This panel fills the back of a generator's sound cabinet between two end walls that are already designed. Set x from the cabinet's middle and z from its lower edge.

The end walls finish in inward flanges at x ±240, 28 mm deep; the panel drops in between them and isn't screwed to them. At the bottom it covers the base's rim, which has M6 nuts at x 0 and ±218, z 12. The base's floor is at z 25 and runs right up to the panel. On top lies the deck, underside at z 610, with M6 screws coming down at x ±110, 17 mm in from the panel's outer face. The regulator is serviced through a hatch that needs an opening 203 mm wide and 274 high with 15 mm corners, centred at x −90, z 195. Acoustic foam is glued inside.

It carries little but must not drum, and it stands in the rain. 3,000 a year.

Drumming is the main risk in a sheet this large, so I stiffen three edges with flanges and let the glued foam damp the middle. The material is 1.2 mm DC01, laser-cut, folded and powder-coated. No press tool is needed.

The panel is 479 mm wide, which leaves 0.5 mm at each seam for cutting tolerance and paint. Its side flanges are 28 mm deep, to match the end walls'. They start at z 28, 3 mm above the base's floor, and stop below the top flange so that the folds don't collide.

The top flange is 30 mm wide and supports the deck. It has two clinch nuts, because the deck's screws come from above with no hand behind. The bottom edge stays flat and laps the base's rim, where three 6.6 mm holes take M6 screws. The hatch opening is cut in the same laser pass.

The part in FreeCAD (millimetres):

```python
"""Back wall. x and y run from the cabinet's middle and z from the ground, so the panel's lower edge, the brief's z 0, is at z 145 here."""

import FreeCAD as App
import Part
from FreeCAD import Vector

WIDTH = 515
Y = WIDTH / 2
T = 1.2
BOTTOM = 145
WALL_TOP = 755
SEAM = 240  # where the end walls meet the front and the back
SEAM_FLANGE = 28
TOP_FLANGE = 30
RIM_Z = 157
RIM_FRONT = 218
HATCH_L = 294
HATCH_W = 223
HATCH_R = 25
HATCH_LAP = 10
OPENING = (HATCH_L - 2 * HATCH_LAP, HATCH_W - 2 * HATCH_LAP, HATCH_R - HATCH_LAP)
DECK_INSET = 17
BASE_TOP = 170
AVR_X = -90
CLEAR = {4: 4.5, 5: 5.5, 6: 6.6, 8: 9, 10: 11}  # clearance holes
PLAY = 0.5  # in cut holes and between folded pieces: covers the cut and the coat
CLINCH = {5: (6.4, 8.7, 2), 6: (8.7, 11, 4)}  # shank, body, height

BACK_SCREWS = [(x, 0) for x in (-RIM_FRONT, 0, RIM_FRONT)]
DECK_SCREWS = [(x, Y - DECK_INSET) for x in (-110, 110)]

FLANGE_FROM, FLANGE_TO = BASE_TOP + 3, WALL_TOP - 3 * T  # the walls' side flanges clear base and top flanges
half = SEAM - PLAY


def rounded(box, radius, axis, picked=lambda middle: True):
    """Box with its edges along axis rounded, or only those whose middle is picked."""
    edges = [
        e
        for e in box.Edges
        if abs(e.tangentAt(e.FirstParameter).dot(axis)) > 0.99 and picked(e.CenterOfMass)
    ]
    return box.makeFillet(radius, edges)


# wall with its side flanges, bent with inside radius T
height = FLANGE_TO - FLANGE_FROM
outer = Part.makeBox(2 * half, SEAM_FLANGE, height, Vector(-half, Y - SEAM_FLANGE, FLANGE_FROM))
inner = Part.makeBox(2 * (half - T), SEAM_FLANGE - T, height, Vector(T - half, Y - SEAM_FLANGE, FLANGE_FROM))
side_bends = lambda middle: middle.y > Y - 2 * T
sides = rounded(outer, 2 * T, Vector(0, 0, 1), side_bends).cut(
    rounded(inner, T, Vector(0, 0, 1), side_bends)
)

# wall with its top flange, bent with inside radius T
span = 2 * (half - 2 * T)
corner_point = Vector(2 * T - half, Y - TOP_FLANGE, BOTTOM)
outer = Part.makeBox(span, TOP_FLANGE, WALL_TOP - BOTTOM, corner_point)
inner = Part.makeBox(span, TOP_FLANGE - T, WALL_TOP - T - BOTTOM, corner_point)
top_bend = lambda middle: middle.y > Y - 2 * T and middle.z > WALL_TOP - 2 * T
top = rounded(outer, 2 * T, Vector(1, 0, 0), top_bend).cut(
    rounded(inner, T, Vector(1, 0, 0), top_bend)
)

deck_holes = [
    Part.makeCylinder(CLINCH[6][0] / 2, 8, Vector(x, y, WALL_TOP - 4))
    for x, y in DECK_SCREWS
]

length, width, corner = OPENING
window = rounded(
    Part.makeBox(width, 4, length, Vector(AVR_X - width / 2, Y - 2, 340 - length / 2)),
    corner,
    Vector(0, 1, 0),
)

back_holes = [
    Part.makeCylinder(CLEAR[6] / 2, 16, Vector(x, Y - 8, RIM_Z + z), Vector(0, 1, 0))
    for x, z in BACK_SCREWS
]

result = sides.fuse(top).removeSplitter().cut(deck_holes + [window] + back_holes)
Part.show(result)
```
